- Two of these carry a soft lithium pouch, 19.6 mm wide, above a populated circuit board, and hold it still in flight and in hard landings.
- Datum: centre of the board's top face; x forward, y left.
- The pouch lies from x = -10.5 to 16 mm. A plate presses it down to 2.1 mm above the board.
- Chips up to 0.95 mm high fill the middle, out to 4.5 mm each side. Solder tails begin 9 mm out. Under the pouch's front end stand a push button, 1.35 mm high, which begins at x = 11 mm, and an antenna, 1.3 mm high, which begins at x = 14.9 mm.
- A film temperature sensor, 3 mm wide with a 0.3 mm thick bead, lies between one pad and the pouch. It should read the pouch, not the warm board.
- Dry rooms, 10 to 35 °C.
- 6,000 a year.

A soft pouch wants an even, springy support that also insulates, so this is self-adhesive foam, cut with a steel-rule die.

Each strip is 20 × 3 mm. Three millimetres fits the bare band between chips and solder tails with at least 0.7 mm to spare on each side, and matches the sensor film's width. Twenty fits between the pouch's rear end and the button.

The foam is 3 mm thick and squeezed to 2.1 mm, or 30%. That keeps pressure on the pouch and leaves 1.15 mm over the chips between the strips, but only 0.75 mm over the button, where the pouch overhangs the strips. Under the sensor's bead the squeeze rises to 1.2 mm, or 40%, which presses the bead on the pouch while the foam keeps the board's heat off it. The corners have 0.5 mm radii. Whether the squeeze alone holds the pouch in a hard landing, and keeps it off the button, and how much the foam slackens over months, is to be tested.

CAD program (OpenSCAD, mm):

```openscad
// Battery pad. Its origin is the middle of its underside, which lies on the board at x = 0.7 and y = 6.7 or -6.7.

$fn = 96;

PAD_LENGTH = 20;
PAD_WIDTH = 3;
PAD_THICK = 3;
PAD_CORNER = 0.5;

module rounded_rectangle(length, width, radius) {
    offset(r = radius)
        square([length - 2 * radius, width - 2 * radius], center = true);
}

linear_extrude(height = PAD_THICK)
    rounded_rectangle(PAD_LENGTH, PAD_WIDTH, PAD_CORNER);
```
